Each side of a conveyor's boom is a ladder: a beam below, a pipe rail above, and posts between them. Please design the post. Measured from the beam's top face, which is 40 mm wide, the rail's axis lies 210 mm up. The rail is 48 mm in diameter, runs parallel to the beam and is centred over it.

The posts stand mostly 1,100 mm apart. No diagonals may cross the openings, because idlers are drawn out sideways there with the belt on. The posts alone must therefore keep rail and beam in line, and the worst one takes an estimated 710 N m at its foot, in the plane of the ladder. The beam is a channel of 4 mm steel, open to the outside, and the back of its web is flush with the posts' inner faces. Behind eight of the posts, the worst among them, we weld a 5 mm plate that reaches 100 mm up the post and 40 mm down the web. The machine works in dust and light rain. We need 15 for each conveyor, 4,500 a year.

Without diagonals the post works in bending, so its foot decides the section. I use 40 × 40 × 3 mm square tube, which is as wide as the beam's top. Its section modulus is 4.66 cm³, and 710 / 4.66 = 152 MPa. In S355 that leaves a factor of 2.3 to yield; S235 would leave only 1.5, at a welded joint.

The tube is sawn to 193 mm and notched at the top with a 24 mm radius to fit the rail. The notch is 7 mm deep, so its floor lies 186 mm above the beam and the rail rests there at the right height. The walls beside the rail end flat. They leave a groove of up to 3.7 mm under the pipe's curve, which the weld fills.

The foot is a plain square cut, welded to the beam. Only its inner wall stands over the web, and the rest on a 4 mm flange that would bend under 710 N m. The worst posts therefore need your plates, which lead the moment into the web, and must not be loaded without them. Saw and notching tool are all that 4,500 a year need.

CAD program (build123d, mm):

```python
"""Post."""

from build123d import *

CHORD_H = 80
RAIL_D = 48
RAIL_Z = 290
BAR = 40
POST_T = 3
POST_TOP = 273


def tube_section(width, height, wall):
    with BuildSketch() as section:
        RectangleRounded(width, height, 2 * wall)
        RectangleRounded(width - 2 * wall, height - 2 * wall, wall, mode=Mode.SUBTRACT)
    return section.sketch


with BuildPart() as post:
    with BuildSketch():
        add(tube_section(BAR, BAR, POST_T))
    extrude(amount=POST_TOP - CHORD_H)
    with Locations(Pos(0, 0, RAIL_Z - CHORD_H) * Rot(90, 0, 0)):  # saddle for the rail
        Cylinder(RAIL_D / 2, 2 * BAR, mode=Mode.SUBTRACT)

result = post.part
```
